Design the upper anchor of a gas spring in a hinged sheet-metal hood, 800 a year for two per hood. Datum: y from the machine's middle toward the rear, z from the hood's lower edge.

The spring's 8 mm pin lies below the hood, at y = 222, z = -25, and passes through a deck opening from y = 202 to 238. The spring's middle is 11.2 beside your part. Hot, it pushes up with 760 N. The hinge, 45 behind the pin, holds the hood down through a steel plate with its front face at y = 252.8, from z = 8.5 to 40.5.

The hood's skin is 1.2 thick. Its rear wall has a large hatch above z = 18, and the rail under that hatch twists easily. At its foot the wall turns in as a sole, z = 0 to 1.2, which reaches forward to y = 195. The sole has a slot 5.4 wide for your part, open at the front and ending at y = 233.2. A 45 degree slope joins the wall at z = 140 to the top, whose inside is at z = 203.8. Cables 12 and 7 thick run on 4 mm saddles inside the slope, 20 and 66 up it. Insulation fills y below 190 up to z = 147.

Spring and hinge form a couple, 760 N x 45 mm = 34 N m, and the rail under the hatch can't take it. The part therefore runs on to the hood's top. Over 200 mm of height, the couple becomes about 170 N there.

It is one plate of S235, 5 thick, laser-cut, welded in and painted with the hood. The ear below is 22 wide with an 8.4 hole. The spring's offset bends it with 760 x 13.7 = 10,400 N mm. Across the hole 57 mm³ and 68 mm² remain, so bending and thrust together give about 195 MPa, under the 235 yield. This is the hardest-worked section.

A foot reaches back to the hinge plate. From there a post 22 wide rises at y = 196 to 218, 6 clear of the insulation. It leans forward above z = 122, so both cables pass behind it. The head spreads to 42 along the top, to share the load over thin skin, and its corner is chamfered to clear the bend.

The part in build123d (millimetres):

```python
"""Hood strut lug. Its ear hangs through the sole and the deck. Its post reaches the hood's top, so that spring and hinge don't twist the rail under the hatch; the looms pass behind it."""

from build123d import *

SKIN = 1.2  # painted panels
PLATE, TAPPED_PLATE = 5, 6  # lugs, and plates that take M6
CLEAR = {3: 3.4, 3.5: 4, 4: 4.5, 5: 5.5, 6: 6.6, 8: 8.4, 10: 11, 12: 13, 14: 14.5}  # clearance hole for each thread
BASE_W = 520
SIDE_Y = BASE_W / 2
HOOD_H = 205
BEVEL = 65
HINGE_PLATE_Y = SIDE_Y - SKIN - TAPPED_PLATE
STRUT_Y = 222
STRUT_HIGH = -25
STRUT_PIN_D = 8
LUG_EDGE = 11
LUG_Y = 207


def inset(points, t):
    """The line that runs t to the left of the given one."""
    line = [Vector(p) for p in points]
    lefts = [(b - a).normalized().rotate(Axis.Z, 90) for a, b in zip(line, line[1:])]
    return [p + (m + n) * (t / (1 + m.dot(n))) for p, m, n in zip(line, [lefts[0], *lefts], [*lefts, lefts[-1]])]


def prism(plane, points, amount, radius=0, mode=Mode.ADD):
    with BuildSketch(plane) as outline:
        Polygon(*points, align=None)
        if radius:
            fillet(outline.vertices(), radius)
    extrude(outline.sketch, amount, dir=plane.z_dir, mode=mode)


def boss(d, z0, z1, points=((0, 0),), plane=Plane.XY, mode=Mode.ADD):
    """Circles on the plane, extruded from z0 to z1."""
    with BuildSketch(plane.offset(z0)) as outline:
        with Locations(*points):
            Circle(d / 2)
    extrude(outline.sketch, z1 - z0, dir=plane.z_dir, mode=mode)


def pierce(plane, points, d, depth=PLATE):
    boss(d, -depth, depth, points, plane, Mode.SUBTRACT)


HOOD_PROFILE = [(SIDE_Y, 0), (SIDE_Y, HOOD_H - BEVEL), (SIDE_Y - BEVEL, HOOD_H), (BEVEL - SIDE_Y, HOOD_H), (-SIDE_Y, HOOD_H - BEVEL), (-SIDE_Y, 0)]

front, back, pin = LUG_Y - LUG_EDGE, LUG_Y + LUG_EDGE, [(STRUT_Y, STRUT_HIGH)]
ridge, top, _ = inset(HOOD_PROFILE, SKIN)[2]
ear = [(STRUT_Y - LUG_EDGE, SKIN), (STRUT_Y - LUG_EDGE, STRUT_HIGH), (STRUT_Y + LUG_EDGE, STRUT_HIGH), (STRUT_Y + LUG_EDGE, SKIN)]
foot = [(HINGE_PLATE_Y, SKIN), (HINGE_PLATE_Y, 38), (STRUT_Y + LUG_EDGE, 38), (back, 74)]
head = [(back, 122), (ridge + 7, 172), (ridge + 7, top - 7), (ridge, top), (ridge - 42, top), (ridge - 42, top - 4), (front, 152), (front, 74)]
with BuildPart() as lug:
    prism(Plane.YZ, ear + foot + head, -PLATE)
    boss(2 * LUG_EDGE, -PLATE, 0, pin, Plane.YZ)
    chamfer(lug.edges().filter_by(Axis.X).sort_by_distance((0, ridge, top))[0], SKIN)  # clears the skin's bend
    pierce(Plane.YZ, pin, CLEAR[STRUT_PIN_D])

result = lug.part
```
